- Head of the A-frame above the roof of a 1:87 steam shovel kit. Two dummy rigging lines of 0.2 mm thread run from it to the boom head, and it should show a pulley outside each leg.
- Datum: centre of the cradle in the A-frame's two legs. "Ahead" means 36 degrees above level, roughly along the lines.
- Each leg has a slot 1.75 mm wide, open at the top, and lies from 6.4 to 7.6 mm off the middle plane.
- Both ends of each line are tied here; at the boom head they lie 3 to 4.5 mm either side of the middle.
- In the middle plane, the tail of a 2.4 mm wide stick swings to within 5.1 mm ahead of the datum.
- The roof's crest is 2.3 mm below the datum.
- The lines carry nothing; a finger may push with 1 N.
- 5,000 a year, moulded by a plastic-kit maker.

The builder has to drop this in from above and tie thread to it, while a stick passes close in front. One polystyrene piece does it: a 1.6 mm cross shaft for the slots, with a flat frame 1.2 mm thick ahead of it.

The frame's cross bar has its front face 3.95 mm from the shaft's axis, so the stick's tail clears it by more than 1 mm. The side arms lie 5.4 mm off the middle, 0.25 mm inside the legs. The near line is tied to the bar. The far line goes through a 1 mm eye on an arm that reaches further forward, well to the side of the stick.

The pulleys are dummies, 3.2 mm in diameter, moulded on the shaft. Their inner faces stand 0.075 mm off the legs and so centre the piece. Shaft, frame and pulleys share one middle plane, which is the parting, so the pulley grooves and the eye come free.

The part in CadQuery (millimetres):

```python
"""Yoke. The origin is the datum, on the shaft's axis; -X points ahead, so in place it rises 36 degrees above level, and +Y points to the far side."""

import cadquery as cq

CEMENT = 0.15
WIRE = 1.0
FRAME_IN = 6.4
FRAME_T = 1.2
FRAME_OUT = FRAME_IN + FRAME_T
YOKE_D = 1.6
YOKE_L = 3.2
YOKE_Y = 5.4
YOKE_EYE = 5.8
SHEAVE_W = 1.2

pulley = FRAME_OUT + CEMENT / 2

# Round shaft with a grooved sheave near each end
shaft = cq.Workplane("XZ").circle(YOKE_D / 2).extrude(FRAME_OUT + 1.6, both=True)
groove = (
    cq.Workplane("XY")
    .moveTo(1.65, pulley + SHEAVE_W / 2)
    .circle(0.7 / 2)
    .revolve(360, (0, 0, 0), (0, 1, 0))
)
sheave = (
    cq.Workplane("XZ", origin=(0, pulley + SHEAVE_W, 0))
    .circle(3.2 / 2)
    .extrude(SHEAVE_W)
    .cut(groove)
)

# Flat U-shaped frame, 1.5 wide, with rounded ends and outer corners
w = 1.5 / 2
frame = (
    cq.Workplane("XY")
    .moveTo(-YOKE_L + w, YOKE_Y - w)
    .lineTo(0, YOKE_Y - w)
    .tangentArcPoint((0, YOKE_Y + w), relative=False)
    .lineTo(-YOKE_L, YOKE_Y + w)
    .tangentArcPoint((-YOKE_L - w, YOKE_Y), relative=False)
    .lineTo(-YOKE_L - w, -YOKE_Y)
    .tangentArcPoint((-YOKE_L, -YOKE_Y - w), relative=False)
    .lineTo(0, -YOKE_Y - w)
    .tangentArcPoint((0, -YOKE_Y + w), relative=False)
    .lineTo(-YOKE_L + w, -YOKE_Y + w)
    .close()
    .extrude(FRAME_T / 2, both=True)
)

# Eye for the far line's thread, on a short arm
arm = (
    cq.Workplane("XY")
    .center(-(YOKE_L + YOKE_EYE) / 2, YOKE_Y)
    .rect(YOKE_EYE - YOKE_L, 1.2)
    .extrude(FRAME_T / 2, both=True)
)
eye = cq.Workplane("XY", origin=(-YOKE_EYE, YOKE_Y, 0))
frame = (
    frame.union(arm)
    .union(eye.circle(2.6 / 2).extrude(FRAME_T / 2, both=True))
    .cut(eye.circle(WIRE / 2).extrude(FRAME_T, both=True))
)

result = shaft.union(sheave).union(sheave.mirror("XZ")).union(frame)
```
